- Carries one battery, sunk through a window in a drone's upper deck.
- Battery: 128 × 180 × 77 mm, 1.6 kg. Datum: its centre in plan, x along the 128 mm side.
- It stands on two rubber pads, 10 × 80 × 2 mm, centred at x = ±56 with their length along y.
- The tray hangs from four posts, 6 mm across, with M3 threads in their lower ends at (±70.5, ±46).
- Speed controllers lie underneath, their tops 26 mm below the post ends. They need air, and their wiring is live.
- Worst load: a 3 g landing, 47 N through the pads.
- 200 a year.

The load is small and there is live wiring below, so I want a light, flat, insulating piece. Phenolic laminate, 2.5 mm thick and routed to shape, does that without a tool.

The body is 124 × 174 mm. The posts stand outside it, so four round-ended ears, 12 mm wide, reach out to the post holes, which are 3.4 mm. Small fillets ease the corners where the ears leave the body.

Two windows of 34 × 146 mm save weight. The battery covers them, 2 mm above, so they pass little air; the controllers get theirs from the drone's open sides, through the 23.5 mm left under the tray. The windows leave a 12 mm strip under each pad. At 3 g a strip carries 24 N, spread over the pad's 80 mm, between ears 92 mm apart: 12 × (46 − 20) = 312 N mm on a 12 × 2.5 mm section, or 25 MPa, which is low for this laminate.

The model, in build123d:

```python
"""Pack tray."""

from build123d import *

CLEAR = {3: 3.4, 4: 4.5, 5: 5.5}
PLATE_T = 2.5
PACK = (128, 180, 77)
TRAY_POSTS = (141, 92)


def corners(size, x=0, y=0):
    """The four corners of a rectangle about x, y."""
    return [(x + i * size[0] / 2, y + j * size[1] / 2) for i in (-1, 1) for j in (-1, 1)]


def plate(outline, holes, thickness=PLATE_T):
    """A flat plate with holes, {diameter: places}."""
    with BuildPart() as part:
        extrude(outline, amount=thickness, dir=(0, 0, 1))
        for d, places in holes.items():
            with Locations(*places):
                Hole(d / 2)
    return part.part


with BuildSketch() as s:
    RectangleRounded(PACK[0] - 4, PACK[1] - 6, 8)
    with GridLocations(0, TRAY_POSTS[1], 1, 2):
        SlotCenterToCenter(TRAY_POSTS[0], 12)
    fillet([v for v in s.vertices() if abs(abs(v.X) - PACK[0] / 2 + 2) < 1e-6 and abs(v.Y) < 60], 2.2)
    with GridLocations(66, 0, 2, 1):
        RectangleRounded(34, PACK[1] - 34, 6, mode=Mode.SUBTRACT)

result = plate(s.sketch, {CLEAR[3]: corners(TRAY_POSTS)})
```
